A turntable on a sorting robot is turned through a toothed ring with 120 spur teeth of module 2.5, 20 degrees pressure angle and 25 mm width. The gearbox shaft that must drive it stands 175 mm from the ring's axis. It is 14 mm in diameter and ends 24 mm beyond a 20 mm shoulder, which is level with the lower edge of the teeth. Its key is 5 mm wide, 20 mm long and stands 2 mm proud, and the end has an M5 thread for a 22 mm washer. The torque on this shaft is 11 N m rated and 33 N m at peak, at 90 rpm, in both directions. Yearly need: 300.

The centres fix the tooth count: 2 x 175 / 2.5 - 120 = 20 teeth, on a 50 mm pitch circle. That is enough to avoid undercut.

At peak the teeth push with 33 / 0.025 = 1.3 kN. With a form factor of 0.32 the root sees 1,320 / (25 x 2.5 x 0.32) = 66 MPa, so bending is no problem. Wear is, since each tooth here meets the ring six times as often as a ring tooth meets the pinion. I therefore use 42CrMo4, hobbed and then hardened to 50 HRC. The bore is ground afterwards, as hardening distorts it.

The blank is as wide as the ring, 25 mm. That is 1 mm more than the shaft's length, so the end washer clamps the pinion. The 5 mm keyway runs right through and can be broached. The teeth are thinned slightly, for 0.15 mm of backlash in the pair, so that the gears don't bind when the drive reverses.

The model, in CadQuery:

```python
"""Pinion."""

import math
import cadquery as cq

LEAD_IN = 0.5
SMALL_SHAFT = 14
KEYS = {14: (5, 2.3), 22: (6, 2.8)}  # DIN 6885: key width, depth in the hub
MODULE = 2.5
PINION_TEETH = 20
GEAR_W = 25
BACKLASH = 0.15


def keyway(d, length):
    width, depth = KEYS[d]
    return cq.Workplane("XY").box(d / 2 + depth, width, length, centered=(False, True, False))


def gear(teeth):
    """Involute spur teeth of 20 degrees; a tooth stands on +x."""
    pitch = MODULE * teeth / 2
    base, root, tip = pitch * math.cos(math.radians(20)), pitch - 1.25 * MODULE, pitch + MODULE

    def roll(r):
        angle = math.acos(min(base / r, 1))
        return math.tan(angle) - angle

    def point(r, k, side):
        half = (math.pi * MODULE - BACKLASH) / 4 / pitch + roll(pitch) - roll(r)
        angle = 2 * math.pi * k / teeth + side * half
        return r * math.cos(angle), r * math.sin(angle)

    start = max(base, root)
    middle = (start + tip) / 2
    outline = cq.Workplane("XY").moveTo(*point(root, 0, -1))
    for k in range(teeth):
        if start > root:
            outline = outline.lineTo(*point(start, k, -1))
        outline = (
            outline.threePointArc(point(middle, k, -1), point(tip, k, -1))
            .lineTo(*point(tip, k, 1))
            .threePointArc(point(middle, k, 1), point(start, k, 1))
        )
        if start > root:
            outline = outline.lineTo(*point(root, k, 1))
        outline = outline.lineTo(*point(root, k + 1, -1))
    return outline.close()


result = (
    gear(PINION_TEETH)
    .moveTo(0, 0)
    .circle(SMALL_SHAFT / 2)
    .extrude(GEAR_W)
    # lead-in at the lower mouth of the bore
    .edges(cq.selectors.NearestToPointSelector((0, 0, 0)))
    .chamfer(LEAD_IN)
    .cut(keyway(SMALL_SHAFT, GEAR_W))
)
```
